The pull rod of a robot's spring balancer ends in an eye on a crank pin. The eye is wanted; distances are from the pin's axis and the bearing's middle plane.
- Bearing: sealed spherical roller, 45 × 85 × 28.
- Rod: 40 across, its shoulder 95 from the axis, then a tip 30 long with an M24 thread.
- Pull only, 9.5 to 22.5 kN, once per arm movement; the eye turns through about 170° on the pin.
- To one side, screw heads stand 31 from the middle plane.
- Along the rod, the spring can's nose comes as near as 127.
- Dust and splashes; 1,000 a year.

The eye is a ring with a short neck, which suits a sand casting in ductile iron with the parting on its middle plane and 1.5° of draft. Both faces are milled to 36 thick, which leaves 13 to the screw heads.

The bearing sits centrally in a bore of 84.97, against a shoulder 4 thick with an opening of 77. The outer radius is 56, so about 13 of iron surrounds the bearing. The two sides of the ring have some 990 mm² together: 22.5 kN gives 23 MPa.

The neck tapers to about 47 high at its end face, 95 from the axis, where the rod's shoulder locks against it. The M24 thread is 35 deep for a tip of 30, and its core hole ends 11 short of the bearing seat. Beside the thread 6 of iron remains on each side.

The part in FreeCAD (millimetres):

```python
"""Rod eye."""

import math

import FreeCAD as App
import Part
from FreeCAD import Vector

STOCK, DRAFT, LEAD = 3, 1.5, 0.5  # machining stock on castings, their draft, lead-in chamfer
PRESS = 0.03
B22209_OUTSIDE, B22209_WIDTH = 85, 28
ROD_THREAD, ROD_PITCH = 24, 3
ROD_START = 95
ROD_TIP = 30
EYE_RADIUS, EYE_THICK = 56, 36


def polar(radius, angle, about=(0, 0)):
    return about[0] + radius * math.cos(math.radians(angle)), about[1] + radius * math.sin(math.radians(angle))


def tangents(circles):
    """For each circle of an outline: where the belt meets it, the middle of its arc, and where the belt leaves it."""
    normals = []
    for (u0, v0, r0), (u1, v1, r1) in zip(circles, circles[1:] + circles[:1]):
        normals.append(math.degrees(math.atan2(v1 - v0, u1 - u0) - math.acos((r0 - r1) / math.hypot(u1 - u0, v1 - v0))))
    arcs = []
    for k, (u, v, r) in enumerate(circles):
        sweep = (normals[k] - normals[k - 1]) % 360
        arcs.append([polar(r, normals[k - 1] + sweep * share, (u, v)) for share in (0, 0.5, 1)])
    return arcs


def belt(circles, y):
    """A closed wire round several circles (x, z, radius), at that y."""
    arcs = [[Vector(x, y, z) for x, z in arc] for arc in tangents(circles)]
    edges = []
    for arc, following in zip(arcs, arcs[1:] + arcs[:1]):
        edges.append(Part.Arc(*arc).toShape())
        edges.append(Part.LineSegment(arc[2], following[0]).toShape())
    return Part.Wire(edges)


EYE_OUTLINE = [(0, 0, EYE_RADIUS), (ROD_START - 2, -19, 5), (ROD_START - 2, 19, 5)]


def eye_casting():
    height = EYE_THICK / 2 + STOCK
    inset = height * math.tan(math.radians(DRAFT))
    narrowed = [(x, z, r - inset) for x, z, r in EYE_OUTLINE]
    halves = [Part.makeLoft([belt(EYE_OUTLINE, 0), belt(narrowed, side * height)], True, True) for side in (1, -1)]
    return halves[0].fuse(halves[1]).removeSplitter()


eye = eye_casting()
eye = eye.common(Part.makeBox(ROD_START + 100, EYE_THICK, 200, Vector(-100, -EYE_THICK / 2, -100)))

# Bearing seat with its lead-in, and the opening behind its shoulder
face, inward = Vector(0, EYE_THICK / 2, 0), Vector(0, -1, 0)
seat = (B22209_OUTSIDE - PRESS) / 2
eye = eye.cut(Part.makeCylinder(seat, (EYE_THICK + B22209_WIDTH) / 2, face, inward))
eye = eye.cut(Part.makeCone(seat + LEAD, seat, LEAD, face, inward))
eye = eye.cut(Part.makeCylinder((B22209_OUTSIDE - 8) / 2, EYE_THICK + 1, face, inward))

# Blind tapped hole: the thread, and the core hole two pitches deeper
end, inward = Vector(ROD_START, 0, 0), Vector(-1, 0, 0)
depth = ROD_TIP + 5
eye = eye.cut(Part.makeCylinder(ROD_THREAD / 2, depth, end, inward))
eye = eye.cut(Part.makeCylinder((ROD_THREAD - ROD_PITCH) / 2, depth + 2 * ROD_PITCH, end, inward))

result = eye.removeSplitter()
Part.show(result)
```
